Needed: 250,000 a year of a screw that presses one copper wire into a round seat in a copper bar, inside a dry panel.

Heights are from the lowest point of the seat, on the screw's axis:

- The seat is the floor of a 6.25 mm cross hole, along which the wire lies.
- The bar's top face is at 9.33 mm. Its 1/4-28 UNF thread is full down to 1.93 mm, then runs out.
- A flat step in each side wall lies at 0.73 mm; the step edges are 4.0 mm apart under the axis.
- Wires range from seven 0.615 mm strands, 2.08 mm² in all, to 5.9 mm across. The thinnest must be squeezed, the thickest held by at least 1.5 mm of full thread, and strands must not be cut.
- Tightening is from above with a flat screwdriver, 1/4 in or 3/16 in blade, to 3.5 N m, giving 2.8 kN of thrust.

The thinnest wire shapes the point. A dome of 6.35 mm radius, 5.2 mm across, spares the strands and lands on the step edges with its tip 0.4 mm above the seat. That leaves about 1.1 mm² over the seat for 2.08 mm² of copper. Full thread starts 1.6 mm above the tip, so at that moment it is still 0.07 mm clear of the run-out.

On the 5.9 mm wire, full thread begins at 7.5 mm, leaving 1.8 mm of it in the bar.

At 9 mm long, the shut screw ends just above the bar's top face. Its slot, 1.2 mm wide and 1.6 mm deep, is then mostly inside the hole, where only the 3/16 in blade follows.

The screw is cold headed from boron steel with its point and 0.6 mm top chamfer, then thread rolled and slotted straight through. Hardening and tempering lets the slot take 3.5 N m; zinc plating protects the steel, and baking follows it.

CAD program (CadQuery, mm):

```python
"""Wire screw. The origin is the tip of the point."""

from math import sqrt
import cadquery as cq

THREAD_D = 6.35
SCREW_L = 9.0
POINT_R, POINT_D = THREAD_D, 5.2  # a shallow dome out to the thread's root, which spares the strands
POINT_L = 1.6
TOP_CHAMFER = 0.6
SLOT_W, SLOT_DEPTH = 1.2, 1.6  # for a 1/4 in blade; on thin wire a 3/16 in one follows the screw into its hole


def point_rise(r):
    """Height of the point above its tip at radius r: first the dome, then the taper."""
    dome = POINT_R - sqrt(POINT_R**2 - min(r, POINT_D / 2)**2)
    return dome + (POINT_L - dome) * max(2 * r - POINT_D, 0) / (THREAD_D - POINT_D)


r = THREAD_D / 2
screw = (
    cq.Workplane("XZ")
    .moveTo(0, 0)
    .threePointArc((POINT_D / 4, point_rise(POINT_D / 4)), (POINT_D / 2, point_rise(POINT_D / 2)))
    .lineTo(r, POINT_L)
    .lineTo(r, SCREW_L)
    .lineTo(0, SCREW_L)
    .close()
    .revolve(360, (0, 0), (0, 1))
    .faces(">Z")
    .chamfer(TOP_CHAMFER)
)
# Slot
slot = cq.Workplane("XY").workplane(offset=SCREW_L).rect(2 * THREAD_D, SLOT_W).extrude(-SLOT_DEPTH)

result = screw.cut(slot)
```
